Cables cross the floor of a robot track in a closed channel 2,862 mm long, under the moving carriage. This part is its top and sides; two of them lie end to end, which makes 120 a year. The channel's bottom is a flat steel strip, 130 mm wide and 1.5 mm thick, lying on the bed's floor, and the top must be joined to it along both edges. The carriage's underside passes 98 mm above that floor. Inside go cables up to 15 mm thick, drawn through one by one with plugs up to 25 mm across, beside a few thin leads that already lie there. Expect weld spatter and dust from above.

Spatter rules out an open tray or a plastic lid. I fold a hat section from 1.5 mm S235: a flat top, two sides and a 15 mm flange along each foot. The flanges lie on the strip, flush with its edges at 130 mm, where a spot welder reaches them from both sides. They are folded first, while the blank is still open.

The hat is 100 mm wide outside, so 97 mm inside. Its top comes 40 mm above the bed's floor, which leaves 37 mm of height inside, 12 mm more than the largest plug, and 58 mm of air under the carriage.

Each piece is 1,431 mm long, exactly half the run. Both are then the same, easy to handle at the brake, and have square ends that simply butt. Powder coating follows once the strip is welded on.

The model, in FreeCAD:

```python
"""Duct. Top and sides of the box, with a flange along each foot."""

import math

import FreeCAD as App
import Part
from FreeCAD import Vector

BED_L = 4000
END_T = 12
DUCT_W, DUCT_H, DUCT_T, DUCT_FLANGE = 100, 40, 1.5, 15
DUCT_START_Y, DUCT_END_Y = -BED_L / 2 - END_T, 850
DUCT_L = DUCT_END_Y - DUCT_START_Y
DUCT_TOP_L = DUCT_L / 2  # its top is folded in two lengths, which butt under the carriage
DUCT_LINE = [(s * x, z) for s in (-1, 1) for x, z in (((DUCT_W - DUCT_T) / 2, DUCT_H - DUCT_T / 2), ((DUCT_W - DUCT_T) / 2, 1.5 * DUCT_T), (DUCT_W / 2 + DUCT_FLANGE, 1.5 * DUCT_T))[::s]]


def bend_radius(thickness):
    return thickness if thickness < 6 else 1.5 * thickness


def bent_section(line, thickness):
    """The section of a bent strip in the XZ plane, from its middle line."""
    points = [Vector(x, 0, z) for x, z in line]
    directions = [(b - a).normalize() for a, b in zip(points, points[1:])]
    radius = bend_radius(thickness) + thickness / 2

    # points along the middle line, each with the direction of the strip there:
    # the start, then the start, middle and end of each bend, then the end
    stations = [(points[0], directions[0])]
    for corner, d_in, d_out in zip(points[1:], directions, directions[1:]):
        half_angle = d_in.getAngle(d_out) / 2
        setback = radius * math.tan(half_angle)
        inward = (d_out - d_in).normalize()
        middle = corner + inward * (radius / math.cos(half_angle) - radius)
        stations += [
            (corner - d_in * setback, d_in),
            (middle, (d_in + d_out).normalize()),
            (corner + d_out * setback, d_out),
        ]
    stations.append((points[-1], directions[-1]))

    # out along one side of the strip and back along the other
    right, left = [
        [p + Vector(-d.z, 0, d.x) * offset for p, d in stations]
        for offset in (-thickness / 2, thickness / 2)
    ]
    left.reverse()
    edges = []
    for side, other in ((right, left), (left, right)):
        for i in range(0, len(side) - 1, 3):
            edges.append(Part.LineSegment(side[i], side[i + 1]).toShape())
            if i + 3 < len(side):
                edges.append(Part.Arc(side[i + 1], side[i + 2], side[i + 3]).toShape())
        edges.append(Part.LineSegment(side[-1], other[0]).toShape())
    return Part.Face(Part.Wire(edges))


section = bent_section(DUCT_LINE, DUCT_T)
section.translate(Vector(0, -DUCT_TOP_L / 2, 0))
duct = section.extrude(Vector(0, DUCT_TOP_L, 0))

result = duct
Part.show(result)
```
